We need a small front panel that ties a hand valve and a vacuum gauge together on a gas trolley. Both already hang on their own tubes, side by side at one height, axes 110 apart.

Datum: the midpoint between them, on the panel's rear face. The valve's body bears on that face. Its M16 neck comes through, 10 long, and takes a nut 5 thick. The valve's handle sweeps a radius of 44 in front. The gauge's case is 62 across and slides in from the front until its bezel, 68 across, meets the panel.

Turning the valve takes 2 N m. Room air, no gas contact. 60 a year.

The panel only has to keep two fittings in line, so it is flat: 2 mm DC01, laser-cut and powder-coated. The valve's neck would allow 5 under its nut, but 2 is stiff enough. The valve's 2 N m, held at the gauge 110 away, is a push of 18 N in the plate's own plane.

The valve's hole is 16.5, at 55 to one side of the middle. The gauge's is 63.5, at 55 to the other. Its 0.75 of play all round lets the case slide in even when the tubes are slightly off, and the bezel still covers the gap by 1.5 at worst.

The outline is 200 x 110 with corners of 5. The handle's sweep of 44 stays inside it, with 45 to the side edge and 55 above and below, so the handle doesn't stick out past the panel.

CAD program (FreeCAD, mm):

```python
"""Trap valve plate."""

import FreeCAD as App
import Part
from FreeCAD import Vector

GAUGE_D = 62
TRAP_PORT = 55
TRAP_PLATE = (200, 110, 2)


def holes(shape, d, points, depth, z=0):
    """Holes along z, from z up."""
    return shape.cut([Part.makeCylinder(d / 2, depth, Vector(x, y, z)) for x, y in points])


def slab(length, width, radius, height):
    box = Part.makeBox(length, width, height, Vector(-length / 2, -width / 2, 0))
    corners = [e for e in box.Edges if e.BoundBox.ZLength > height / 2]
    return box.makeFillet(radius, corners)


plate = slab(*TRAP_PLATE[:2], 5, TRAP_PLATE[2])
plate = holes(plate, 16.5, [(-TRAP_PORT, 0)], TRAP_PLATE[2])
plate = holes(plate, GAUGE_D + 1.5, [(TRAP_PORT, 0)], TRAP_PLATE[2])

result = plate
Part.show(result)
```
